The moving table of a light ball slide carries 157 N and moments up to 7.2 N m. Heights are from the table face. It rides on four 4 mm rods, 24.8 mm either side of centre at 17.5 ± 3.66 mm; on one side a 1.3 mm gib lies behind them and must be pressed inward evenly. It straddles a rib 38.1 mm wide whose top is at 10.3 mm, above a foot at 26.3 mm.

A nut's foot, 20 by 12.7 mm, bears at 8.5 mm, 8.7 mm off mid-length, and must shift slightly before four M2.5 screws (13 across, 7 along) clamp it. The table takes #10-32 screws on 35 by 75 mm, and on 60.3 across by 50.8 along. End plates, 101.6 mm apart, each use two #6-32 screws 56 mm apart at 8.3 mm. A switch flag needs two M3 holes 5 mm apart in the side away from the gib. Width may reach 75 mm; 300 are made yearly.

Both rod grooves have to be parallel to the table, so throat, pocket and grooves are milled from 6061-T6 bar in one clamping on the finished table face. The section is a U, 66.5 mm wide and 24.7 high, with a 9.5 mm deck that passes the rib with 0.8 mm of air.

The skirts are 10 mm thick. Behind the plain groove 6.4 mm remains; behind the deeper gib groove 4.8 mm, enough thread for eight M3 set screws. They stand in four pairs, one behind each rod, so the gib can't rock.

The nut's pocket is 1 mm deep and 13 mm long, which gives the foot 0.15 mm at each face to line up. The counterbores for its screws are 4.7 mm deep and leave 3.8 mm of deck to clamp. The crosswise threads stop at 8 mm, so their drills end 1.5 mm short of the gib's groove. They leave only 0.7 mm of wall at the sides, which I accept for the narrow body.

The part in build123d (millimetres):

```python
"""Carriage, with its table face down at z = -22.3; the origin is on the lead screw's axis, at mid-length."""

from collections import namedtuple
from math import cos, radians, sin
from build123d import *

Thread = namedtuple("Thread", "name d pitch drill clearance head_d head_h key counterbore")
M2_5 = Thread("M2.5", 2.5, 0.45, 2.05, 2.9, 4.5, 2.5, 2, 5)
M3 = Thread("M3", 3, 0.5, 2.5, 3.4, 5.5, 3, 2.5, 6)
UNC6 = Thread("6-32", 3.5, 0.794, 2.7, 3.9, 5.7, 3.5, 2.8, 6.4)
UNF10 = Thread("10-32", 4.8, 0.794, 4, 5.1, 7.9, 4.8, 4, 8.8)
MOUTH = 0.2  # chamfer at a tapped hole
LEAD_IN = 0.3  # chamfer at the mouth of the nut's pocket
EDGE = 0.2  # break of an outside edge
TAP_RUNOUT = 3  # pitches drilled beyond a blind thread
LENGTH, WIDTH, HEIGHT = 101.6, 66.5, 44.5
END_Y, SIDE_X = LENGTH / 2, WIDTH / 2
MOUNT_Z = 22.2  # the base's mounting face, from the screw's axis
TABLE_Z = MOUNT_Z - HEIGHT
MOUNT_ROWS = 50.8
MOUNT_INNER = 60.3
CARRIAGE_H, DECK_T = 24.7, 9.5
CEILING_Z = TABLE_Z + DECK_T
THROAT_W = 46.4  # between the skirts
TABLE_PATTERN, STACK_PATTERN, STACK_TAP = (35, 75), (MOUNT_INNER, MOUNT_ROWS), 8
FLAG_Y, FLAG_Z, FLAG_PITCH, FLAG_DEPTH = -33, -16, 5, 5  # M3 for the optional switch flag
TRACK_Z = -4.8
ROD_D = 4
PRELOAD = 0.01  # the squeeze of both rows together, at about 16 N on each contact
BALL_D = 6.35
CONTACT_ANGLE = 45
ROD_RISE = (BALL_D + ROD_D) / 2 * sin(radians(CONTACT_ANGLE))
ROD_REACH = (BALL_D + ROD_D) / 2 * cos(radians(CONTACT_ANGLE)) - PRELOAD / 4
GROOVE_W = 2 * ROD_RISE + ROD_D
LAND_W, LAND_H = 3, 1.5  # between the rods of a pair, in the groove or on the gib: it keeps each in its seat
BASE_ROD_X = 17.5
BALL_X = BASE_ROD_X + ROD_REACH
CARRIAGE_ROD_X = BALL_X + ROD_REACH
CARRIAGE_GROOVE_X = CARRIAGE_ROD_X + ROD_D / 2
GIB_T = 1.3
GIB_SLACK = 0.3
GIB_GROOVE_X = CARRIAGE_GROOVE_X + GIB_T + GIB_SLACK
GIB_SCREW_PAIRS = 4
GIB_SCREW_PITCH = 24
CARRIAGE_PLATE_PITCH, CARRIAGE_PLATE_Z = 56, -14
CARRIAGE_PLATE_TAP = 8.5
NUT_T = 12.7
NUT_Y, NUT_PATTERN = -8.7, (13, 7)
NUT_SINK = 4.7
POCKET_PLAY = 0.15  # at each face of the foot
POCKET_W, POCKET_L, POCKET_DEPTH, POCKET_R = 28, NUT_T + 2 * POCKET_PLAY, 1, 3.2


def row(count, pitch):
    return [(k - (count - 1) / 2) * pitch for k in range(count)]


def grid(across, along):
    return [(u, v) for v in row(2, along) for u in row(2, across)]


def pair(pitch, y, z):
    return [(x, y, z) for x in row(2, pitch)]


TABLE_HOLES = [(x, y, TABLE_Z) for x, y in grid(*TABLE_PATTERN)]
STACK_HOLES = [(x, y, TABLE_Z) for x, y in grid(*STACK_PATTERN)]
NUT_SCREW_HOLES = [(x, NUT_Y + y, TABLE_Z) for x, y in grid(*NUT_PATTERN)]
FLAG_HOLES = [(-SIDE_X, FLAG_Y, FLAG_Z + z) for z in row(2, FLAG_PITCH)]
GIB_HOLES = [(SIDE_X, y, TRACK_Z + z) for y in row(GIB_SCREW_PAIRS, GIB_SCREW_PITCH) for z in (-ROD_RISE, ROD_RISE)]
LEFT = (-1, 0, 0)
RIGHT = (1, 0, 0)
DOWN = (0, 0, -1)


def facing(normal, points):
    """Places on a face that looks along normal."""
    return Locations(*[Plane(point, z_dir=normal).location for point in points])


def tapped(thread, depth):
    CounterSinkHole(thread.d / 2, thread.d / 2 + MOUTH, depth, 90)
    Hole(thread.drill / 2, depth + TAP_RUNOUT * thread.pitch)


def counterbored(thread, sink):
    CounterBoreHole(thread.clearance / 2, thread.counterbore / 2, sink)


with BuildPart() as carriage:
    with BuildSketch(Plane.XZ):
        with Locations((0, TABLE_Z)):
            Rectangle(WIDTH, CARRIAGE_H, align=(Align.CENTER, Align.MIN))
        with Locations((0, CEILING_Z)):
            Rectangle(THROAT_W, CARRIAGE_H, align=(Align.CENTER, Align.MIN), mode=Mode.SUBTRACT)
        with Locations((-CARRIAGE_GROOVE_X, TRACK_Z)):  # both grooves; the right one is deeper, for the gib
            Rectangle(CARRIAGE_GROOVE_X + GIB_GROOVE_X, GROOVE_W, align=(Align.MIN, Align.CENTER), mode=Mode.SUBTRACT)
            Rectangle(LAND_H, LAND_W, align=(Align.MIN, Align.CENTER))
    extrude(amount=END_Y, both=True)
    chamfer(carriage.edges().group_by(Axis.Z)[0], EDGE)
    with BuildSketch(Plane.XY.offset(CEILING_Z)) as pocket:
        with Locations((0, NUT_Y)):
            RectangleRounded(POCKET_W, POCKET_L, POCKET_R)
    extrude(pocket.sketch, -POCKET_DEPTH, mode=Mode.SUBTRACT)
    chamfer(carriage.edges(Select.LAST).group_by(Axis.Z)[-1], LEAD_IN)
    with facing(DOWN, TABLE_HOLES):
        tapped(UNF10, DECK_T)
    with facing(DOWN, STACK_HOLES):
        tapped(UNF10, STACK_TAP)
    with facing(DOWN, NUT_SCREW_HOLES):
        counterbored(M2_5, NUT_SINK)
    with facing(LEFT, FLAG_HOLES):
        tapped(M3, FLAG_DEPTH)
    with facing(RIGHT, GIB_HOLES):
        tapped(M3, SIDE_X - CARRIAGE_GROOVE_X)
    for end in (-1, 1):
        with facing((0, end, 0), pair(CARRIAGE_PLATE_PITCH, end * END_Y, CARRIAGE_PLATE_Z)):
            tapped(UNC6, CARRIAGE_PLATE_TAP)

result = carriage.part
```
